- Lifts a small indoor quadcopter; turns anticlockwise seen from above.
- Datum: the motor's flat top face, 8.6 across, and its axis.
- Shaft 1.49 mm in diameter stands 4.1 above the face and centres the part.
- Two M2 × 7 screws, 5 mm apart, go down into 2.2 mm of thread.
- A guard surrounds it: 27.0 inside radius at blade height, lip 7.6 above the face. The guard can flex inward by 0.65.
- Duty: about 0.7 N of thrust from 3.8 mN m at 42,000 rpm, and up to 47,000 rpm on a full battery.
- It strikes things now and then and is replaced in the field.
- 6,000 a year in this hand.

Twisted blades in thousands mean moulding, and polycarbonate bends before it breaks. Three blades span 48.8 mm, which leaves 2.6 mm to the guard.

The pitch is 28 mm. The hub is 5 mm high, so the screws hold 2 mm of thread; that height limits each blade's rise to 3.7 mm, so the pitch is lower near the root. The blades are 1.2 mm thick over most of their length and 0.85 at the tip, with a 0.4 mm trailing edge, so that the mould fills.

At 47,000 rpm (4,922 rad/s) a 0.2 g blade centred 14 mm out pulls 68 N. On about 7 mm² of root that is 10 MPa, against some 60 for the material.

The bore is 1.48 mm, a light push fit, with a small lead-in. Two blind pockets, 3.8 mm deep, core out the 9.2 mm hub between the screw holes.

The part in build123d (millimetres):

```python
"""Propeller CCW."""

from math import hypot, pi
from build123d import *

ON_BASE = (Align.CENTER, Align.CENTER, Align.MIN)
SIDES = (-1, 1)
M2_CLEAR = 2.2
SHAFT_D = 1.5
SHAFT_PLAY = 0.01
LEAD_IN = 0.15
HUB_D, HUB_H, PROP_PITCH, PROP_HOLE_D = 9.2, 5, 5, M2_CLEAR
PROP_BORE = SHAFT_D - 2 * SHAFT_PLAY  # a light push fit on the shaft
BLADES, BLADE_PITCH, BLADE_RISE, CAMBER = 3, 28, 3.7, 0.04  # the hub's height limits the rise at the root
EDGE_T = 0.4
BLADE = [(3.4, -2.6, 2.4, 0.5, 1.2), (7.5, -4, 3.5, 0.5, 1.2), (12, -4.8, 4.2, 0.5, 1.2), (16.5, -5, 4.2, 0.6, 1.2),
         (20.8, -4.7, 3.1, 0.7, 1.15), (23, -4.5, 1.4, 0.7, 1.05), (24, -4.4, -1.2, 0.7, 0.85)]
FOIL = [(0.15, 1.2, 1.35), (0.5, 1.3, 0.8), (0.9, 1.1, 1.3), (1, 0, 0.8)]


def blade_line(row, hand, side):
    """Control points from the trailing edge to the nose: of a section's back (side 1), camber line (0) or face (-1)."""
    radius, y0, y1, z0, thickness = row
    width = y1 - y0
    rise = min(width * BLADE_PITCH / (2 * pi * radius), BLADE_RISE)
    chord = hypot(width, rise)
    points = [(0, 0, EDGE_T / thickness), *FOIL, (1, 0, 0)]
    return [(hand * (y0 + along * width), z0 + along * rise + (arch * CAMBER * chord + side * swell * thickness / 2) * chord / width) for along, arch, swell in points]


hand = 1

with BuildPart(mode=Mode.PRIVATE) as blade:
    for row in BLADE:
        face, back = (blade_line(row, hand, side) for side in SIDES)
        with BuildSketch(Plane.YZ.offset(row[0])):
            with BuildLine():
                Bezier(*back)
                Bezier(*face[::-1])
                Line(face[0], back[0])
            make_face()
    loft()
with BuildPart() as propeller:
    Cone(HUB_D / 2, HUB_D / 2 - 0.06, HUB_H, align=ON_BASE)
    with PolarLocations(0, BLADES):
        add(blade.part)
    Hole(PROP_BORE / 2)
    Cone(PROP_BORE / 2 + LEAD_IN, PROP_BORE / 2, 2 * LEAD_IN, align=ON_BASE, mode=Mode.SUBTRACT)
    with PolarLocations(PROP_PITCH / 2, 2):
        Hole(PROP_HOLE_D / 2)
    with PolarLocations(PROP_PITCH / 2 + 0.1, 2, 90):
        Cone(0.95, 0.88, HUB_H - 1.2, align=ON_BASE, mode=Mode.SUBTRACT)  # coring

result = propeller.part
```
